- Job: drives the slewing ring of a positioner that turns 5 t of work.
- Ring gear: module 6, 138 teeth, 20° pressure angle, teeth thinned by 0.09 mm. Centre distance 486 mm. Total tooth play wanted: 0.18 mm.
- Datum for lengths: the gearmotor's mounting face. The ring's teeth lie from 32 to 88 mm, and the shaft's shoulder is at 34 mm.
- Shaft: 54.98 mm diameter, with a key 16 mm wide that rises 4 mm.
- A 12 mm end washer and a 10 mm screw head follow the pinion. A turning plate passes at 104 mm.
- Torque: 870 N m rated, 1,740 N m peak, reversing, at 29 rpm.
- Open grease, some welding dust.
- Six a year.

The centre distance settles the tooth count: 2 × 486 / 6 − 138 = 24. The width is 46 mm. From the shoulder at 34 mm, pinion, washer and screw head end at 102 mm, 2 mm short of the turning plate, and the whole face stays in mesh.

At peak torque the tooth force is 1,740 / 0.072 = 24.2 kN. Bending at the root is about 24,200 / (46 × 6 × 0.337) = 260 MPa. That calls for 42CrMo4, hobbed, hardened and ground. The teeth are thinned by 0.09 mm, which with the ring's 0.09 mm gives the play.

The 55 mm bore leaves 0.02 mm on the shaft for retaining compound, which helps the key at reversals. The keyway is broached right through and has 0.3 mm of room over the key. More than 30 mm of steel remains between its corners and the tooth roots.

The model, in build123d:

```python
"""Turn pinion. z = 0 is its face on the shaft's shoulder, 34 mm out from the gearmotor's mounting face; +z points to the end washer."""

import math
from collections import namedtuple
from build123d import *

Gear = namedtuple("Gear", "module teeth width bore key play", defaults=[0.04])  # play: what its teeth are thinned by, in modules
KEY_RISE = {5: 2, 6: 2.5, 10: 3, 16: 4}  # DIN 6885 keys: width, and height over the shaft
TURN_PINION = Gear(6, 24, 46, 55, 16, 0.015)
CUT = Mode.SUBTRACT
UP = (0, 0, 1)


def outline(points):
    """A face inside the corners (x, y) or (x, y, radius)."""
    ends, edges = [], []
    for before, corner, after in zip(points[-1:] + points[:-1], points, points[1:] + points[:1]):
        here = Vector(*corner[:2])
        if len(corner) == 2:
            ends.append((here, here, None))
            continue
        u, v = (Vector(*before[:2]) - here).normalized(), (Vector(*after[:2]) - here).normalized()
        half = math.acos(u.dot(v)) / 2
        a, b = here + u * (corner[2] / math.tan(half)), here + v * (corner[2] / math.tan(half))
        ends.append((a, b, Edge.make_three_point_arc(a, here + (u + v).normalized() * (corner[2] / math.sin(half) - corner[2]), b)))
    for (_, b, arc), (a, _, _) in zip(ends, ends[1:] + ends[:1]):
        edges += [arc] * bool(arc) + ([Edge.make_line(b, a)] if (a - b).length > 1e-6 else [])
    return Face(Wire(edges))


def oblong(x0, x1, y0, y1, r=0):
    return [(x, y, r) if r else (x, y) for x, y in ((x0, y0), (x1, y0), (x1, y1), (x0, y1))]


def prism(points, z0, z1, plane=Plane.XY, mode=Mode.ADD):
    extrude(plane.offset(z0) * outline(points), z1 - z0, dir=plane.z_dir, mode=mode)


def turned(profile, plane=Plane.XY, mode=Mode.ADD):
    """The profile (radius, height) revolved about the plane's normal."""
    revolve(plane * (Plane.XZ * outline(profile)), Axis(plane.origin, plane.z_dir), mode=mode)


def seat(d, depth, plane, lead=0.5):
    """A bore sunk under the plane, with its lead-in."""
    turned([(0, 0), (d / 2 + lead, 0), (d / 2, -lead), (d / 2, -depth), (0, -depth)], plane, CUT)


def backlash(gear):
    return gear.play * gear.module


def toothed(gear):
    """The outline of a 20 degree involute wheel, with a tooth on +x."""
    pitch = gear.module * gear.teeth / 2
    base, tip, root = pitch * math.cos(math.radians(20)), pitch + gear.module, pitch - 1.25 * gear.module
    involute = lambda r: math.tan(a := math.acos(min(base / r, 1))) - a
    half = lambda r: (math.pi * gear.module / 2 - backlash(gear)) / (2 * pitch) + involute(pitch) - involute(r)
    spot = lambda r, a: Vector(r * math.cos(a), r * math.sin(a))
    start, step, edges = max(base, root), 2 * math.pi / gear.teeth, []
    flank = [(r := start + (tip - start) * f, half(r)) for f in ((0, 0.12, 0.35, 0.65, 1) if gear.teeth < 30 else (0, 0.45, 1))]
    if gear.teeth < 30:  # the fillet that the hob's corner leaves
        nose, corner = 0.2 * gear.module, 0.19 * gear.module + backlash(gear) / 2
        for run in (f * math.sqrt(start ** 2 - root ** 2) for f in (0.65, 0.4, 0.18, 0)):
            cut = Vector(root + nose, run) + Vector(root + nose - pitch, run).normalized() * nose
            flank.insert(0, (cut.length, step / 2 - math.atan2(cut.Y, cut.X) + (run - corner) / pitch))
    foot = flank[0][1]
    for a in (step * k for k in range(gear.teeth)):
        for side in (-1, 1):
            edges += [Edge.make_three_point_arc(*(spot(r, a + side * turn) for r, turn in flank[i:i + 3])) for i in range(0, len(flank) - 1, 2)]
            if root < flank[0][0]:
                edges.append(Edge.make_line(spot(root, a + side * foot), spot(start, a + side * foot)))
        edges.append(Edge.make_three_point_arc(spot(tip, a - half(tip)), spot(tip, a), spot(tip, a + half(tip))))
        edges.append(Edge.make_three_point_arc(spot(root, a + foot), spot(root, a + step / 2), spot(root, a + step - foot)))
    return Face(Wire(edges))


def keyway_top(gear):
    return gear.bore / 2 + KEY_RISE[gear.key] + 0.3


def gear_wheel(gear):
    extrude(toothed(gear), gear.width, dir=UP)
    seat(gear.bore, gear.width, Plane.XY.offset(gear.width))
    if gear.key:
        prism(oblong(0, keyway_top(gear), -gear.key / 2, gear.key / 2), 0, gear.width, mode=CUT)


with BuildPart() as pinion:
    gear_wheel(TURN_PINION)

result = pinion.part
```
